This part carries three loose blades under a robotic mower and spins them at 3,000 rpm.
Datum: the underside of the spindle hub's flange, on its axis; depths downward, mm.
- Hub: flange Ø33 with three M4 threads on radius 12; spigot Ø14, 3.5 long, ending in a screw whose head reaches depth 7.6.
- Blades: 35 × 18 × 0.6, about 2.4 g, with a 6.3 hole 8 from one end. Their tips run on a circle of Ø180, at a depth of 11. Each must swing freely right round.
- Blade screws: M4 with a shoulder 6 × 1.5, changed by the owner many times.
- Motor torque: 0.35 N m at peak.
- Grass should slide along the underside without catching on the hub's screws. Stones will strike it.
- Needed: 20,000 a year.

A blade reaches 27 mm beyond its hole, so the pivots sit at radius 63. Each blade pulls outward with 0.0024 kg × 0.0725 m × 314² = 17 N. That is a light load, so a 3 mm disc in glass-filled PA6, which takes blows from stones, can replace metal. It is injection moulded.

The disc is 152 mm across, and a folded blade lies under it. It is dished: the middle is 5 mm higher than the outer part. The fixing screws' heads and the spindle screw therefore stay above the outer underside, out of the grass. Six ribs on top stiffen the slope.

Three round posts stand 2.2 mm below the disc and hold the blades clear of it all the way round. Plastic threads would wear out with blade changes, so each post has a 5 mm hole for a brass M4 insert. The centre hole fits the hub's spigot with 0.2 mm of play.

The model, in CadQuery:

```python
"""Cutting disc, about the spindle's axis. z runs upward from the ground; the brief's datum, the underside of the hub's flange, is at z = 51."""

import math
import cadquery as cq

WALL = 3.0
CLEAR = 4.4
LEAD_IN = 0.6  # the chamfer at the top of the centre hole
CUT_Z = 40
DISC_R = 76
DISC_Z = 48
DISC_BOLT_R = 12
BLADE_R = 63


def slope(degrees):
    return math.tan(math.radians(degrees))


def rib(r0, r1, root, tip, thick=1.6, draft=0.6):
    """A rib along x from r0 to r1, that thick at its tip."""
    length, grow = r1 - r0, (tip - root) * slope(draft)
    return (
        cq.Workplane("XY", origin=((r0 + r1) / 2, 0, root))
        .rect(length + 2 * grow, thick + 2 * grow)
        .workplane(offset=tip - root)
        .rect(length, thick)
        .loft(ruled=True)
    )


def turned(profile):
    """A profile of (r, z) revolved about the z axis."""
    return cq.Workplane("XZ").polyline(profile).close().revolve(360, (0, 0), (0, 1))


BLADE_SEAT = CUT_Z + 0.8


def make_disc():
    z, low = DISC_Z, CUT_Z + 3
    disc = turned([(7.1, z), (24, z), (50, low), (DISC_R, low), (DISC_R, low + WALL), (50.3, low + WALL), (24.3, z + WALL), (7.1 + LEAD_IN, z + WALL), (7.1, z + WALL - LEAD_IN)])

    boss = turned([(0, BLADE_SEAT), (5, BLADE_SEAT), (5.4, low + 1), (5, low + 6), (0, low + 6)]).translate((BLADE_R, 0, 0))
    for a in range(0, 360, 120):
        disc = disc.union(boss.rotate((0, 0, 0), (0, 0, 1), a))

    below = turned([(0, 30), (50.1, 30), (50.1, low + 1.5), (24.1, z + 1.5), (0, z + 1.5)])
    stiffener = rib(26, BLADE_R - 3, low + 1.5, z + 2.5, 1.8).cut(below)
    for a in range(0, 360, 60):
        disc = disc.union(stiffener.rotate((0, 0, 0), (0, 0, 1), a))

    return (
        disc.copyWorkplane(cq.Workplane("XY", origin=(0, 0, 60)))
        .polarArray(BLADE_R, 0, 360, 3)
        .hole(5)
        .polarArray(DISC_BOLT_R, 60, 360, 3)
        .hole(CLEAR)
    )


result = make_disc()
```
